A cable chain feeds tubes to the moving arm of a sprue picker. Its standing run needs a post that holds the fixed end and keeps the first links upright.

Datum: the fixed end's pivot; x across the chain, y forward from its back, z along it.
- Chain: 35 mm wide, 22 mm thick, pitch 32 mm. It bends only forward. The first three links must be backed.
- Fixed end: two M4 screws through the chain's back at x ±7, z −24.
- Support arm: a flat face at x −21.5, with M4 screws at y 14, z −75 and z −47.
- Four tubes and leads come up from below, in line with the chain. Their pull must be taken before they enter it.
- The robot's beam swings 90° about an axis along x, to either side as its crank is set, which lays the post on its back or on its face. The carriage that bears the post also runs along x, at 0.5 m/s, and stops within 12 mm. Chain and tubes weigh under 1 kg.
- 300 a year.

A flat strip would back the chain but let it lean sideways when the carriage stops. A channel holds it on three sides. It is 39 mm wide inside, 2 mm more than the chain on each side, and its legs are as deep as the chain is thick, 22 mm. The open front leaves the chain free to bend forward. With the post on its face, the links hang between the fixed end and the chain's bend, and do not sag there, as they cannot bend back.

The post runs from 87 mm below the pivot to 105 mm above, past the end of the third link at 96 mm. The lower part takes the support arm's two screws, through the left leg only.

Two pairs of upright slots, 3 mm wide and 6 mm high, lie below the fixed end at x ±8. They take ties 4.8 mm wide. A tie through each pair grips the tubes against the 13 mm of web between its slots, so that their pull does not reach the chain. Single slots across the web would not do: a tie passed out and back through one slot has no web to hold it, and one led from slot to slot runs more along the tubes than round them.

Two-millimetre S355, laser cut and folded twice, is stiff enough for this load. The edges are tumbled so that they do not cut the tubes, and the piece is powder coated.

CAD program (FreeCAD, mm):

```python
"""Chain post. A channel that backs the chain's standing run; the inside of its web is y = 0.

z = 0 is its lower end, 87 mm below the fixed end's pivot.
"""

import math
import FreeCAD as App
import Part
from FreeCAD import Vector

X, Y, Z = Vector(1, 0, 0), Vector(0, 1, 0), Vector(0, 0, 1)
SIDES = (-1, 1)
CLEAR = {3: 3.4, 4: 4.5, 5: 5.5, 6: 6.6, 8: 9, 10: 11, 12: 13.5, 16: 17.5}
LINK_PITCH = 32
LINK_THICK = 22
LINK_TURN = 30
LINKS_HELD = 3
LINKS_UP = 11
CHAIN_R = LINK_PITCH / 2 / math.sin(math.radians(LINK_TURN / 2))
CHAIN_IN_Y = -6
CHAIN_TOP = 660
CHAIN_OUT_Y, CHAIN_FOOT = CHAIN_IN_Y - 2 * CHAIN_R, CHAIN_TOP - LINKS_UP * LINK_PITCH
CHAIN_END = CHAIN_FOOT - LINKS_HELD * LINK_PITCH
TONGUE_HOLE = (7, -24)
POST_T, POST_HALF, POST_LEG, POST_Z, POST_SCREW_Z = 2, 19.5, 22, (125, 317), (137, 165)
POST_Y = CHAIN_OUT_Y - LINK_THICK / 2
POST_SCREW_Y = POST_Y + 14


def drilled(d, depth, way, *spots):
    return [Part.makeCylinder(d / 2, depth, Vector(*p), way) for p in spots]


def channel(t, wide, leg, long):
    """A channel with its web between -wide and wide; the inside radius of its bends is t."""
    def bend(side, radius, angle):
        a = math.radians(angle)
        return Vector(side * (wide + radius * math.sin(a)), t - radius * math.cos(a), 0)

    inner, outer = t, 2 * t
    tips = [Vector(s * (wide + r), leg, 0) for s, r in ((-1, outer), (1, outer), (1, inner), (-1, inner))]
    edges = [
        Part.LineSegment(tips[0], bend(-1, outer, 90)),
        Part.Arc(bend(-1, outer, 90), bend(-1, outer, 45), bend(-1, outer, 0)),
        Part.LineSegment(bend(-1, outer, 0), bend(1, outer, 0)),
        Part.Arc(bend(1, outer, 0), bend(1, outer, 45), bend(1, outer, 90)),
        Part.LineSegment(bend(1, outer, 90), tips[1]),
        Part.LineSegment(tips[1], tips[2]),
        Part.LineSegment(tips[2], bend(1, inner, 90)),
        Part.Arc(bend(1, inner, 90), bend(1, inner, 45), bend(1, inner, 0)),
        Part.LineSegment(bend(1, inner, 0), bend(-1, inner, 0)),
        Part.Arc(bend(-1, inner, 0), bend(-1, inner, 45), bend(-1, inner, 90)),
        Part.LineSegment(bend(-1, inner, 90), tips[3]),
        Part.LineSegment(tips[3], tips[0]),
    ]
    return Part.Face(Part.Wire([e.toShape() for e in edges])).extrude(Z * long)


def slot(x, z, high, width, t):
    """An upright slot through the web."""
    r, h = width / 2, (high - width) / 2
    a, b = Vector(x - r, -t, z - h), Vector(x + r, -t, z - h)
    c, d = Vector(x + r, -t, z + h), Vector(x - r, -t, z + h)
    edges = [
        Part.Arc(a, Vector(x, -t, z - high / 2), b),
        Part.LineSegment(b, c),
        Part.Arc(c, Vector(x, -t, z + high / 2), d),
        Part.LineSegment(d, a),
    ]
    return Part.Face(Part.Wire([e.toShape() for e in edges])).extrude(Y * t)


t, wide, long = POST_T, POST_HALF - POST_T, POST_Z[1] - POST_Z[0]
post = channel(t, wide, POST_LEG, long)

# the flanges' free corners
corners = [
    e for e in post.Edges
    if abs(e.CenterOfMass.y - POST_LEG) < 0.01 and min(abs(e.CenterOfMass.z), abs(e.CenterOfMass.z - long)) < 0.01
]
post = post.makeFillet(2, corners)

# a pair for each tie that relieves the tubes, with web between to hold it
tools = [slot(s * 8, z, 6, 3, t) for z in (28, 50) for s in SIDES]
tools += drilled(CLEAR[4], t, -Y, *((s * TONGUE_HOLE[0], 0, CHAIN_END + TONGUE_HOLE[1] - POST_Z[0]) for s in SIDES))
tools += drilled(CLEAR[4], t, -X, *((-POST_HALF, POST_SCREW_Y - POST_Y, z - POST_Z[0]) for z in POST_SCREW_Z))

result = post.cut(tools)
Part.show(result)
```
